Over a robot cleaner's right drive wheel goes a housing that keeps dirt and spray out of the body and stops the sprung wheel arm at the top of its travel. With x to the right of the robot's centre, y forward of the axle and z above the floor, the tyre is 66 mm in diameter, spans x = 102 to 118 and is centred at z = 33; the chassis floor at z = 14 offers recesses 5.15 wide and 1.2 deep at (95, 34) and (125, −32.5), the ceiling is at 70.8, and wires run at x = 94 behind y = 23. The arm lies outboard of x = 119.5, and its upper edge passes 54.1 above the floor over the axle, rises forward by 6.3° and pushes up with as much as 30 N; as the arm drops, its motor swings back to y = 29. Motor and mudguard reach inboard from the arm; the mudguard curves round the tyre's front, 34.6 to 36.2 from the axle, and ends at x = 101. Together with it, a wall under the ceiling at y = 23.5 and one on the floor at y = 37.8 catch what the tyre throws forward. Yearly need: 60,000.

The shape is a thin box round a wheel, with wet dirt inside: an ABS injection moulding with 2 mm walls.

The box spans x = 98 to 122.3 and ends at z = 69.5, under the ceiling. It leaves at least 1.4 mm beside and above the tyre. Its rear top edge is rounded with R32 along the wheel.

The outboard wall stands in the arm's path, so it is notched. The notch's upper edge copies the line of the arm's upper edge, and that makes it the stop without another part.

The front is cut back to y = 20 at the top and 25 lower down, clear of the swinging motor.

Two 7 mm posts stand at opposite corners. Their 5 mm spigots drop into the recesses and take side loads. Screws from below hold the hood down against the arm's 30 N.

The part in CadQuery (millimetres):

```python
"""Right hood."""

import math
import cadquery as cq

R, TOP = 165, 76
THIN = 2
ROOT = THIN / 2  # radius of the inner mouldings' inside corners
FLOOR, REAR_FLOOR = 14, 26  # top of the chassis floor, and of its raised part over the tank
PILOT = 2.3
BOSS = 6.4
LOCATOR_D = 5
LOCATOR_H = 1.2
FINE, COARSE = 0.5, 0.8
PINION = 12
WHEEL48 = 48
AXLE_TEETH = 42
WHEEL_D = 66
TRACK = 220
AXLE_Z = WHEEL_D / 2
ARM_RISE = 13
ARM_END_R = 21
ARM_MOTOR_R = 15
ARM_SECOND = COARSE * (PINION + AXLE_TEETH) / 2  # the shafts, along the train from the axle
FINE_STAGE = FINE * (PINION + WHEEL48) / 2
ARM_MOTOR = ARM_SECOND + 2 * FINE_STAGE
HOOD_X, HOOD_Y, HOOD_TOP, HOOD_SCREWS = (98, 122.3), (-39.5, 20), 69.5, [(95, 34), (125, -32.5)]
WHEEL_HOLE_Y = 36.5
ARM_HOLE_Y = -27


def block(x0, x1, y0, y1, z0, z1, draft):
    """A block from z0 up to z1, narrowing toward z1."""
    return (
        cq.Workplane("XY", origin=((x0 + x1) / 2, (y0 + y1) / 2, z0))
        .rect(x1 - x0, y1 - y0)
        .extrude(z1 - z0, taper=draft)
    )


def side_prism(points, x0, x1):
    """A side view's outline, extruded from x0 to x1."""
    return cq.Workplane("YZ", origin=(x0, 0, 0)).polyline(points).close().extrude(x1 - x0)


def located_boss(d, top):
    """A boss for a screw from below; its spigot drops into a seat in the chassis."""
    boss = cq.Workplane("XY", origin=(0, 0, top)).circle(d / 2).extrude(FLOOR + 9.6 - top, taper=0.6)
    spigot = cq.Workplane("XY", origin=(0, 0, FLOOR)).circle(LOCATOR_D / 2).extrude(-LOCATOR_H, taper=12)
    pilot = (
        cq.Workplane("XY", origin=(0, 0, FLOOR - LOCATOR_H))
        .circle(PILOT / 2)
        .extrude(LOCATOR_H + 8, taper=0.55)
    )
    return boss.union(spigot).cut(pilot)


def hood_body(t=0):
    back, top = HOOD_Y[0] + t, HOOD_TOP - t
    side = [(back, FLOOR), (WHEEL_HOLE_Y + t, FLOOR), (WHEEL_HOLE_Y + t - 0.8, top), (back + 0.8, top)]
    return (
        side_prism(side, 0, R)
        .edges(cq.selectors.NearestToPointSelector((R / 2, back, top)))
        .fillet(32 - t)
        .intersect(block(HOOD_X[0] + t, HOOD_X[1] - t, -R, R, FLOOR, TOP, 0.6))
        .faces("<X or >X")
        .edges()
        .filter(lambda e: e.Center().y < HOOD_Y[1] and e.Center().z > FLOOR + 1)
        .fillet(ROOT + THIN - t)
    )


def hood_notch():
    """Its upper edge stops the arm."""
    lean = math.radians(ARM_RISE) - math.asin((ARM_END_R - ARM_MOTOR_R) / ARM_MOTOR)

    def back_of_arm(y):
        return y, AXLE_Z + ARM_END_R / math.cos(lean) + y * math.tan(lean)

    return [
        (ARM_HOLE_Y - 0.8, FLOOR),
        (ARM_HOLE_Y + 1, 47),
        back_of_arm(-14),
        back_of_arm(WHEEL_HOLE_Y + 5),
        (WHEEL_HOLE_Y + 5, FLOOR),
    ]


def hood_front():
    """What is cut away ahead, as room for the motor."""
    return [
        (HOOD_Y[1], TOP),
        (HOOD_Y[1] + 5, REAR_FLOOR),
        (WHEEL_HOLE_Y - 0.7, REAR_FLOOR - 0.6),
        (WHEEL_HOLE_Y, FLOOR),
        (R, FLOOR),
        (R, TOP),
    ]


hood = (
    hood_body()
    .cut(hood_body(THIN))
    .cut(side_prism(hood_front(), 0, R))
    .cut(side_prism(hood_notch(), TRACK / 2, R))
    .cut(block(HOOD_X[0] + THIN - 0.4, R, WHEEL_HOLE_Y - 4, R, FLOOR, TOP, 0.6))  # room for the mudguard
)
for x, y in HOOD_SCREWS:
    hood = hood.union(located_boss(BOSS + 0.6, FLOOR).translate((x, y, 0)))

result = hood
```
